- Keeps fingers out of a live welding contact (460 V) on the robot side of a tool changer while no tool is coupled.
- Datum: the contact cup's floor, 16 mm across; heights upwards.
- The cup widens from 16 mm at height 1 to 23 mm at height 6, its rim. An insulating plate round it has a 25 mm hole and its top at height 9.
- The cup's floor has a 6 mm hexagon socket, 4.6 mm deep with its pilot. Below that, an M5 thread runs on to 15 mm under the floor.
- When coupled, a copper tip sits in the cup. Its end is at height 1, and it has a central hole 14 mm wide and 13 mm deep.
- The halves may be 0.8 mm off centre as the tip arrives.
- The post must come out from the front, so that the cup can be changed.
- The contact warms up under 200 A.
- 1,500 a year.

The post fills the middle of the opening, so that only a ring 6.5 mm wide is left between it and the plate: too narrow for a 12 mm finger to enter. The cup's rim lies only 3 mm below the plate, so a thin fingertip must still be tried. It is 12 mm in diameter, which leaves 1 mm all round in the tip's hole, more than the 0.8 mm of docking error. It stands 13 mm high, 4 mm above the plate, and ends 1 mm short of the bottom of the tip's hole. A 1 mm chamfer helps the tip over it.

The M5 stud is 12 mm long because its first 4.6 mm only cross the cup's hexagon socket; about 7 mm of thread then hold. The shoulder covers that socket. A 4 mm hexagon socket in the top lets a fitter take the post out first, then the cup.

Acetal insulates, is tough enough for knocks and turns easily from rod; the socket is broached. How warm it gets beside a 200 A contact remains to be tested.

The part in CadQuery (millimetres):

```python
"""Guard post. z = 0 is the face of the tool changer's robot side, 15 mm above the cup's floor."""

import math

import cadquery as cq

G18, G14, G38 = 9.73, 13.16, 16.66  # ISO 228 pipe threads
PITCH = {2.5: 0.45, 3: 0.5, 4: 0.7, 5: 0.8, 6: 1, 8: 1, 10: 1.5, 12: 1.75, 20: 1.5, G18: 0.907, G14: 1.337, G38: 1.337}
SOCKET_PILOT, SOCKET_CHIPS = 0.1, 0.6  # a broached socket's hole is so much wider and deeper
CONTACT_CONE = 5
CUP_RELIEF = 1
CUP_RIM = -9
GUARD_D = 12
GUARD_TOP = -2
GUARD_KEY = 4
GUARD_STUD = 12


def broached_socket(key, z, depth):
    """A hexagon socket down from z, with its pilot hole."""
    mouth = cq.Workplane("XY", origin=(0, 0, z))
    pilot = mouth.circle((key + SOCKET_PILOT) / 2).extrude(-(depth + SOCKET_CHIPS))
    hexagon = mouth.polygon(6, key / math.cos(math.pi / 6)).extrude(-depth)
    return pilot.union(hexagon)


def stud(size, pitch, top, end):
    """The corners of a threaded end under a shoulder: relief, thread and chamfer."""
    root = size / 2 - 0.7 * pitch
    return [(root, top), (root, top - 1.5 * pitch), (size / 2, top - 1.5 * pitch), (size / 2, end + 0.7 * pitch), (root, end), (0, end)]


CUP_CONE_END = CUP_RIM - CONTACT_CONE
CUP_FLOOR = CUP_CONE_END - CUP_RELIEF  # the tip seats on the cone alone
GUARD_SECTION = [(0, GUARD_TOP), (GUARD_D / 2 - 1, GUARD_TOP), (GUARD_D / 2, GUARD_TOP - 1), (GUARD_D / 2, CUP_FLOOR),
                 *stud(5, PITCH[5], CUP_FLOOR, CUP_FLOOR - GUARD_STUD)]

post = (
    cq.Workplane("XZ")
    .polyline(GUARD_SECTION).close()
    .revolve(360, (0, 0), (0, 1))
    .cut(broached_socket(GUARD_KEY, GUARD_TOP, GUARD_KEY))
)

result = post
```
